We need the lid over the gears of a small steering servo. Heights in mm are from the servo's floor, x from its centre.

- Seam at 18.4, outline 27.9×13.1. Lips on the case below have outer faces at x ±13.15, y ±5.75.
- Four 1.4 mm screws come up at x ±12.4, y ±4.9 and end at 22.8.
- Output at x −7.3: wheel 10.9 across, top 26.75; a 5×7×2 bush from 27 to 29 takes up to 65 N sideways. A turning hub, 9.3 across, starts at 29.7.
- Pin 1.2 mm, x −0.7, tip 28.55; its gears are 10.95 across up to 23.85, then 3.8 across up to 26.85.
- Pin 1.0 mm, x 5.75, tip 26.05; its gear is 10.5 across up to 22.35, then 3.2 across up to 24.6.
- The steering ball sweeps at 28.5, from 11 mm off the output axis outward.

Gears need 0.25 end play. It sees dust and knocks. Quantity: 200,000 a year.

The lid holds three gear axes at their upper ends, so it is moulded in PBT-GF30, with all seats on one core.

Walls are 0.8 mm. That fits the lips with 0.02 mm of play and leaves 0.2 mm beside the largest wheels; a 1 mm wall would nearly touch them.

The roof follows the gears. It is 28 mm high over the output, with a round bulge of 4.5 mm radius over the first pin. It drops to 26 mm over the second pin, which leaves more room under the ball's sweep. The middle 11 mm of its width stay level to x 11.5, then slant down steeply; only the narrow edges slope from x 3. Small bosses outside give the pins' blind seats their depth. Bosses inside end 0.25 mm above the gears.

The bush is pressed into a 9.2 mm collar from inside. A lip above and the wheel below keep it captive. The collar ends at 29.4, clear of the hub.

Screw pilots are 1.15 mm. In the two taller corner posts they run 8 mm deep, to core out the thick plastic.

The part in CadQuery (millimetres):

```python
"""Top cover."""

import math
import cadquery as cq

CASE_L, CASE_W, CASE_H = 28.2, 13.4, 28.0  # widest at the lower seam
CORNER_R, EDGE_R, RIM_R = 0.7, 0.5, 0.25
LOWER_SEAM = 5.7
UPPER_SEAM = 18.4
DRAFT = 0.6
ROOF = 0.8
LEAD_IN = 0.3
SCREW_X, SCREW_Y = 12.4, 4.9
SCREW_PILOT = 1.15
PILOT_DEPTHS = (8.0, 8.0, 4.9, 4.9)  # the tall posts are cored to near the roof
TOP_POST_R = 1.4
STEP_X, PLATEAU_Z, PLATEAU_W = 0.2, 26.0, 11.0
PLATEAU_END, PLATEAU_SLANT = 11.5, 28
SHOULDER_X, SHOULDER_SLOPE = 3.0, 11.5
BULGE_R = 4.5
COLLAR_D, COLLAR_H = 9.2, 1.4
PIP_D, MAIN_PIP_H, SIDE_PIP_H = 2.8, 1.1, 0.8  # bosses over the gear pins
ROOF_Z = CASE_H - ROOF
STAGES = [(0.3, 8, 33), (0.3, 9, 34), (0.3, 8, 35), (0.4, 7, 26)]
CENTRES = [module * (small + large) / 2 for module, small, large in STAGES]
OUTPUT_X = -7.3
MAIN_PIN_X = OUTPUT_X + CENTRES[3]
SIDE_PIN_X = MAIN_PIN_X + CENTRES[2]
MAIN_PIN_D, MAIN_PIN_L, MAIN_PIN_Z = 1.2, 10.5, 18.05
SIDE_PIN_D, SIDE_PIN_L, SIDE_PIN_Z = 1.0, 5.5, 20.55
END_PLAY = 0.25
PIN_ROOM = 0.15
COVER_FIT = 0.02
GEAR2_TOP, GEAR3_TOP = 24.6, 26.85
SEAT_D = 2.6
JOURNAL_D = 5.0
BUSH_D, BUSH_L, BUSH_Z, BUSH_GRIP = 7.0, 2.0, 27.0, 0.02  # captive between the collar's lip and the wheel
SCREWS = [(sx * SCREW_X, sy * SCREW_Y) for sx in (-1, 1) for sy in (-1, 1)]


def tan(angle):
    return math.tan(math.radians(angle))


def lean(z):
    """How far the draft has drawn the case's walls in at a height."""
    return abs(z - LOWER_SEAM) * tan(DRAFT)


def case_outline(z):
    inset = lean(z)
    return (
        cq.Sketch()
        .rect(CASE_L - 2 * inset, CASE_W - 2 * inset)
        .vertices()
        .fillet(max(CORNER_R - inset, 0.3))
        .reset()
    )


def room_outline(z, wall, post_r):
    """The inside of a case part, between its walls and corner posts."""
    inset = wall + lean(z)
    x, y = CASE_L / 2 - inset, CASE_W / 2 - inset
    px, py = SCREW_X - post_r, SCREW_Y - post_r
    points = [
        (x, -py), (x, py), (px, py), (px, y), (-px, y), (-px, py),
        (-x, py), (-x, -py), (-px, -py), (-px, -y), (px, -y), (px, -py),
    ]
    posts = cq.selectors.BoxSelector((-px - 0.1, -py - 0.1, -1), (px + 0.1, py + 0.1, 1))
    return (
        cq.Sketch()
        .polygon(points + points[:1])
        .vertices("<X or >X or <Y or >Y")
        .fillet(0.25)
        .reset()
        .vertices(posts)
        .fillet(post_r)
        .reset()
    )


def turned(points, x=0.0, y=0.0):
    """A solid of revolution about an upright axis, from (radius, z) points; a third number rounds that corner."""
    outline = [p[:2] for p in points]
    profile = cq.Sketch().polygon(outline + outline[:1])
    for r, z, corner in (p for p in points if len(p) == 3 and p[2]):
        profile = profile.vertices(cq.selectors.NearestToPointSelector((r, z, 0))).fillet(corner).reset()
    return cq.Workplane("XZ", origin=(x, y, 0)).placeSketch(profile).revolve(360, (0, 0, 0), (0, 1, 0))


def seat(d, mouth, floor, x=0.0, y=0.0):
    """A blind bore with a lead-in at its mouth."""
    r = d / 2
    return turned([(0, mouth), (r + LEAD_IN, mouth), (r, mouth + LEAD_IN), (r, floor), (0, floor)], x, y)


def cover_form(wall):
    """The top cover's stepped outside, or with a wall the room under it."""
    far, top, plateau = CASE_L, CASE_H - wall, PLATEAU_Z - wall
    step, knee = STEP_X - wall, SHOULDER_X - wall * tan(SHOULDER_SLOPE / 2)
    end, drop = PLATEAU_END - wall * tan(45 - PLATEAU_SLANT / 2), 3.0
    outline = room_outline(UPPER_SEAM, wall, TOP_POST_R) if wall else case_outline(UPPER_SEAM)
    prism = (
        cq.Workplane("XY", origin=(0, 0, UPPER_SEAM))
        .placeSketch(outline)
        .extrude(top - UPPER_SEAM, taper=DRAFT)
    )

    slant = (
        cq.Workplane("XZ")
        .polyline([
            (step - 1, plateau - drop),
            (end + drop * tan(PLATEAU_SLANT), plateau - drop),
            (end, plateau),
            (step - 1, plateau),
        ])
        .close()
        .extrude(CASE_W, both=True)
    )
    platform = (
        cq.Workplane("XY", origin=(step - 1 + far / 2, 0, plateau - drop))
        .rect(far, PLATEAU_W - 2 * wall + 2 * drop * tan(3))
        .extrude(drop, taper=3)
        .intersect(slant)
        .intersect(prism)
    )

    above = (
        cq.Workplane("XZ")
        .polyline([
            (step, plateau),
            (knee, plateau),
            (far, plateau - (far - knee) * tan(SHOULDER_SLOPE)),
            (far, top + 1),
            (step - 0.1, top + 1),
        ])
        .close()
        .extrude(CASE_W, both=True)
    )
    form = prism.cut(above)
    if not wall:
        form = form.edges("|Y").edges(cq.selectors.NearestToPointSelector((step, 0, top))).fillet(CORNER_R)
        form = (
            form.edges()
            .filter(
                lambda e: e.BoundingBox().zmin > UPPER_SEAM + 4
                and (abs(e.Center().y) > CASE_W / 2 - CORNER_R or abs(e.Center().x) > CASE_L / 2 - CORNER_R)
            )
            .fillet(RIM_R)
        )
    bulge = turned(
        [(0, plateau - 1), (BULGE_R - wall + 0.08, plateau - 1), (BULGE_R - wall, top, 0 if wall else EDGE_R), (0, top)],
        MAIN_PIN_X,
    )
    return form.union(platform).union(bulge)


main_top, side_top = GEAR3_TOP + END_PLAY, GEAR2_TOP + END_PLAY
cover = cover_form(0).cut(cover_form(ROOF))
cover = cover.union(
    turned(
        [(0, CASE_H), (COLLAR_D / 2 + 0.05, CASE_H), (COLLAR_D / 2, CASE_H + COLLAR_H), (0, CASE_H + COLLAR_H)],
        OUTPUT_X,
    )
)
for x, z, height in ((MAIN_PIN_X, CASE_H, MAIN_PIP_H), (SIDE_PIN_X, PLATEAU_Z, SIDE_PIP_H)):
    cover = cover.union(turned([(0, z), (PIP_D / 2, z), (PIP_D / 2 - 0.2, z + height, EDGE_R), (0, z + height)], x))
for x, low, high in ((MAIN_PIN_X, main_top, ROOF_Z), (SIDE_PIN_X, side_top, PLATEAU_Z - ROOF)):
    cover = cover.union(turned([(0, low), (SEAT_D / 2 - 0.05, low), (SEAT_D / 2, high), (0, high)], x))
cover = cover.cut(seat(MAIN_PIN_D + COVER_FIT, main_top, MAIN_PIN_Z + MAIN_PIN_L + PIN_ROOM, MAIN_PIN_X))
cover = cover.cut(seat(SIDE_PIN_D + COVER_FIT, side_top, SIDE_PIN_Z + SIDE_PIN_L + PIN_ROOM, SIDE_PIN_X))
cover = cover.cut(seat(BUSH_D - BUSH_GRIP, ROOF_Z, BUSH_Z + BUSH_L, OUTPUT_X))
cover = cover.cut(
    cq.Workplane("XY", origin=(OUTPUT_X, 0, ROOF_Z)).circle(JOURNAL_D / 2 + 0.25).extrude(ROOF + COLLAR_H)
)
for (x, y), depth in zip(SCREWS, PILOT_DEPTHS):
    cover = cover.cut(seat(SCREW_PILOT, UPPER_SEAM, UPPER_SEAM + depth, x, y))

result = cover
```
